On an air-driven rehabilitation glove, this piece covers the knuckles and joins four finger strips, each 17 mm wide where this piece begins, 24 mm wide from 11 mm further on, and sewn on top of it. From the middle of the wrist's back (x toward the little finger, y toward the fingertips), the strips' centrelines start at (-20.5, 27), (0.5, 35), (18, 19) and (35, 12) mm and lean -7.5, 2.5, 11 and 19 degrees toward +x. Measured along each line, the hand wrap ends at 39 mm, an 8 mm round plate hangs under the strip at 48.25 mm, and the first knuckle fold lies at 57.75 mm. At the first strip the wrap's end begins 7 mm to the thumb side of the line, where the thumb's piece is sewn to it. Fingertip pockets begin at 100.5 mm, or 81.5 mm on the last finger. The gaps between fingers should be covered to at least y = 85 mm. One finger may curl while the next stays straight, on damp skin; 20,000 are needed a year.

The piece has to lie flat over the knuckles yet give sideways when one finger leaves its neighbour. Cloth-faced neoprene, 2 mm thick, lies flat and gives sideways, though not enough for a full curl, and a steel-rule die cuts the whole outline with its holes in one stroke.

The lower edge follows the wrap's end at 39 mm. Four 9 mm windows at 48.25 mm let the 8 mm plates lie sunk, with 0.5 mm clear all round. Under each strip the panel stops at the first knuckle fold. Beyond it only 3 mm runs on for the seam, under the edges that carry a web: both of the second strip's, and the third's toward the last. So most of each hinge is a single layer.

Between the fingers the cloth continues unbroken to crotches at y = 114, 111 and 98 mm. The laps end at least 13.9 mm short of the pockets, which keeps a third layer out of that seam. Sewn to both its strips, a web would have to stretch whenever one finger curls alone, and that is too much. With the last finger bent 45 degrees at each of its first two folds and its neighbour straight, the ends of the crotch between them would go from 6.3 to about 27 mm apart, over four times the web's width and far beyond what the cloth facings give. A seam along the last strip would also lack a lap for the web's last 5.8 mm, since the pocket begins before the crotch.

From the first fold on, each web is therefore sewn along one strip only. Along the other it is free and cut flush with the strip's edge, without a lap: along the first strip, along the third on the side toward the second, and along the last. These slits begin at y = 85.8, 78.0 and 70.5 mm, below the facing folds at 93.2, 92.2 and 73.4 mm, so either finger can curl without stretching the web. With the fingers straight the gaps stay covered; beside a curled finger the slit stands open, on the last two webs from below y = 85 mm.

The seam is back-tacked at the foot of each slit. The strips' designer is asked to start the overlock round the fingertips on the free strip itself: carried across the crotch, it would tie the web down again.

CAD program (build123d, mm):

```python
"""Finger panel."""

from build123d import *

BELLOWS_L = 11.5
MOUNT_L = 7.5
END_L = 14
EDGE_R = 0.5
LIFT = 11.5  # the chain's axis above the cloth
PITCH = BELLOWS_L + MOUNT_L
RIVET_D = 3.2
RIVET_PITCH = 7
END_RIVETS = (-RIVET_PITCH / 2, RIVET_PITCH / 2)  # from the middle of a tip cap or root mount
WINDOW_D = 9
CLOTH = 2
FINGER_W = 24
TIP_PROUD = 5
LAP = 3  # of a web under the edge of a finger's back
TIP_L = BELLOWS_L / 2 + END_L + TIP_PROUD
POCKET_L = 58


def facet(x, y, z, lean=0, tilt=0, roll=0):
    """A plane on the hand, from the middle of the wrist's back: its y runs toward the fingers and its z outward."""
    return Plane(Pos(x, y, z) * Rot(Y=lean) * Rot(X=-tilt) * Rot(Z=roll) * Rot(X=90))


class Digit:
    """A chain's stations along its back, a strip of cloth that lies on the plane base. bends: the name and range of each bellows that bends, up to the tip."""

    def __init__(self, name, base, sections, bends):
        self.name, self.base, self.plane, self.bends = name, base, base.offset(CLOTH), bends
        self.bellows = [END_L + BELLOWS_L / 2 + k * PITCH for k in range(sections)]
        self.blocks = [END_L / 2, *(s + PITCH / 2 for s in self.bellows[:-1]), self.bellows[-1] + (BELLOWS_L + END_L) / 2]
        self.folds = self.bellows[-len(bends):]
        self.tip = self.folds[-1] + TIP_L
        self.rivets = [*(self.blocks[0] + s for s in END_RIVETS), *self.blocks[1:-1], *(self.blocks[-1] + s for s in END_RIVETS)]

    def at(self, along, across=0, up=0):
        return self.plane.location * Pos(across, along, up)

    def chain(self, along):
        """The place of a piece whose z is the chain's axis and whose +y is toward the cloth."""
        return self.at(along, up=LIFT) * Rot(X=-90)

    def point(self, along, across=0):
        """A point of a finger's cloth, as drawn on the back of the hand."""
        p = self.at(along, across).position
        return p.X, p.Z

    def link_at(self, along):
        """The body that the cloth goes with there."""
        passed = sum(along > fold for fold in self.folds)
        return f"{self.name} link {passed}" if passed else "hand"


FINGER_BENDS = (("knuckle a", 35), ("knuckle b", 35), ("middle a", 40), ("middle b", 45), ("end", 45))
LITTLE_BENDS = (("knuckle a", 45), ("knuckle b", 45), ("middle", 45), ("end", 45))  # one bellows fewer; its knuckle lies between the first two
INDEX = Digit("index", facet(-20.5, 0, 27, lean=-7.5), 7, FINGER_BENDS)
MIDDLE = Digit("middle", facet(0.5, 0, 35, lean=2.5), 7, FINGER_BENDS)
RING = Digit("ring", facet(18, 0, 19, lean=11), 7, FINGER_BENDS)
LITTLE = Digit("little", facet(35, 0, 12, lean=19), 6, LITTLE_BENDS)
FINGERS = (INDEX, MIDDLE, RING, LITTLE)
BLUE_FROM = 39  # where the blue cloth begins along a chain
SEAM_X = -7
WEBS = ((INDEX, MIDDLE, 114, 5), (MIDDLE, RING, 111, 3), (RING, LITTLE, 98, 0))  # neighbours, height of the crotch, its radius
FREE_EDGES = ((INDEX, 1), (RING, -1), (LITTLE, -1))  # fingers and sides where a web isn't sewn on: of two neighbours, the one whose first fold is lower


def outline(*corners):
    """A face through corners (x, y) or (x, y, radius)."""
    face = Face(Wire.make_polygon([c[:2] for c in corners]))
    for x, y, radius in (c for c in corners if len(c) > 2 and c[2]):
        face = face.fillet_2d(radius, [face.vertices().sort_by_distance((x, y, 0))[0]])
    return face if face.normal_at().Z > 0 else -face


def along_at(digit, side, z):
    """How far along a finger the edge of its cloth crosses height z."""
    (_, z0), (_, z1) = (digit.point(s, side * FINGER_W / 2) for s in (0, 1))
    return (z - z0) / (z1 - z0)


def punched(blank, pegs=(), plates=()):
    """A pattern with holes for the mounts' pegs, and windows in which their plates lie sunk."""
    with BuildSketch() as pattern:
        add(blank)
        for d, points in ((RIVET_D, pegs), (WINDOW_D, plates)):
            for point in points:
                with Locations(point):
                    Circle(d / 2, mode=Mode.SUBTRACT)
    return pattern.sketch


def panel_foot():
    """The seam between the black wrap and the blue finger panel, from the thumb side."""
    return [INDEX.point(BLUE_FROM, SEAM_X), MIDDLE.point(BLUE_FROM), RING.point(BLUE_FROM), LITTLE.point(BLUE_FROM, -FINGER_W / 2), LITTLE.point(BLUE_FROM, FINGER_W / 2)]


def crotch(left, right, top, radius):
    """The corners of the cloth's edge between two fingers."""
    sides = []
    for d, side in ((left, 1), (right, -1)):
        level, edge, under = along_at(d, side, top), side * FINGER_W / 2, side * (FINGER_W / 2 - LAP)
        if (d, side) in FREE_EDGES:
            start = [d.point(d.folds[0], edge)]  # no lap: the web ends flush with the finger's back
        else:
            horn = min(level + radius + LAP, d.tip - POCKET_L - EDGE_R)  # a lap ends short of the pocket
            start = [d.point(d.folds[0], under), d.point(horn, under), d.point(horn, edge)]
        sides.append([*start, (*d.point(level, edge), radius)])
    return sides[0] + sides[1][::-1]


def flat_finger_panel():
    """One flat cloth over the knuckles and on between the fingers. It stretches across the hand, but not far enough for one finger to curl fully without the next, so each web is free along one of its fingers."""
    half = FINGER_W / 2
    with BuildSketch() as pattern:
        add(outline(*panel_foot()[::-1], INDEX.point(INDEX.folds[0], -half), *(corner for web in WEBS for corner in crotch(*web)), LITTLE.point(LITTLE.folds[0], half)))
    return punched(pattern.sketch, plates=[d.point(d.blocks[2]) for d in FINGERS])


pattern = flat_finger_panel()
thickness = CLOTH

with BuildPart() as cloth:
    extrude(pattern, amount=thickness, dir=(0, 0, -1))

result = cloth.part
```
